Needed: 100 shafts a year on which the side beams of a delivery robot rock, 9.5 degrees either way. Along the axis, measured from the robot's centre line, two 6004 bearings (bore 20 mm) lie from 73 to 85 and from 96 to 108 mm. The shaft then passes a 35 mm hole in a wall that ends at 110 mm. The beam's inner face is at 138 mm and has a recess 40 mm across and 2 mm deep; four M6 screws come through the beam on an 18 mm square. The wheels press up with 287 N at 225 mm, and kerbs multiply that briefly. The shaft must slide in from outside after the bearings are fitted and be secured from the inner end by an M8 screw and washer. Its outer end sees spray.

The load hangs far outside the bearings, so the section at the outer bearing decides. There the moment is 287 N x 122 mm = 35 Nm. The 20 mm journal with a 13 mm bore sees 54 MPa, which leaves 42CrMo4 a wide reserve for kerbs. The shaft is turned and then nickel plated against spray.

The journal is 19.98 mm over the nickel, so it slides in by hand and nothing is pressed through the balls. A layer of 0.01 mm adds 0.02 mm to the diameter, which is all of that slip, so the journal is turned smaller by twice the layer. A 25 mm shoulder stops on the outer bearing at 108 mm. The M8 thread in the inner end is 16 mm deep, and the washer holds the bearings with 0.1 mm of play.

Past the wall the shaft flares to a flange just under 40 mm, which enters the beam's recess and centres it. The recess carries the shear, and the four M6 threads, 12 mm deep, clamp the joint. The 13 mm bore runs from the flange to 103 mm and takes out weight where the section allows it.

The part in CadQuery (millimetres):

```python
"""Pivot shaft."""

import math
import cadquery as cq

TRACK = 450
INBOARD = 75
BEAM_Y = (TRACK / 2 - INBOARD - 12, TRACK / 2 - INBOARD)
CROWN_SQUARE, STUB_FLANGE = 18, 40
PIVOT_Y = 70
PIVOT_BORE = (13, 103)
THICK = 1.9
LOWER_Y = 110
PITCH = {2: 0.4, 2.5: 0.45, 3: 0.5, 4: 0.7, 5: 0.8, 6: 1, 8: 1.25}
BEARINGS = {"688": (8, 16, 5), "608": (8, 22, 7), "6901": (12, 24, 6), "6001": (12, 28, 8), "6004": (20, 42, 12), "30202": (15, 35, 11.75),
            "F698": (8, 19, 6, 22, 1.5), "F6902": (15, 28, 7, 30.5, 1.5)}
BEARING_SLIP = 0.02  # of a journal g6 that slides in by hand, so that nothing is pressed through the balls
LEAD = 0.5  # lead-in chamfer of seats, spigots and shaft ends


def square(side, centre=(0, 0)):
    return [(centre[0] + u * side / 2, centre[1] + v * side / 2) for u in (-1, 1) for v in (-1, 1)]


def drill(points, d, start, end):
    """Plain holes along z, as a tool to cut with."""
    return cq.Workplane("XY", origin=(0, 0, start)).pushPoints(points).circle(d / 2).extrude(end - start)


def tap(points, d, start, depth):
    """Blind threads along z, as a tool to cut with; the core hole goes three pitches further."""
    core = drill(points, d - PITCH[d], start, start + depth + math.copysign(3 * PITCH[d], depth))
    return drill(points, d, start, start + depth).union(core)


def slip_journal(kind):
    """The radius of a shaft where it slides into a bearing."""
    return (BEARINGS[kind][0] - BEARING_SLIP) / 2


PIVOT_FACE = LOWER_Y - THICK

end, shoulder_y, flange = PIVOT_Y + 3 - 0.1, PIVOT_FACE - 0.1, BEAM_Y[0] + 2
journal, rim = slip_journal("6004"), STUB_FLANGE / 2 - 0.02

result = (
    cq.Workplane("XZ")
    .polyline([
        (0, end), (journal - LEAD, end), (journal, end + LEAD), (journal, shoulder_y),
        (12.5 - 0.3, shoulder_y), (12.5, shoulder_y + 0.3), (12.5, flange - 20),
        (rim, flange - 15), (rim, flange - LEAD), (rim - LEAD, flange), (0, flange),
    ])
    .close()
    .revolve(360, (0, 0, 0), (0, 1, 0))
    .cut(tap(square(CROWN_SQUARE), 6, flange, -12))
    .cut(drill([(0, 0)], PIVOT_BORE[0], flange, PIVOT_BORE[1]))
    .cut(tap([(0, 0)], 8, end, 16))
)
```
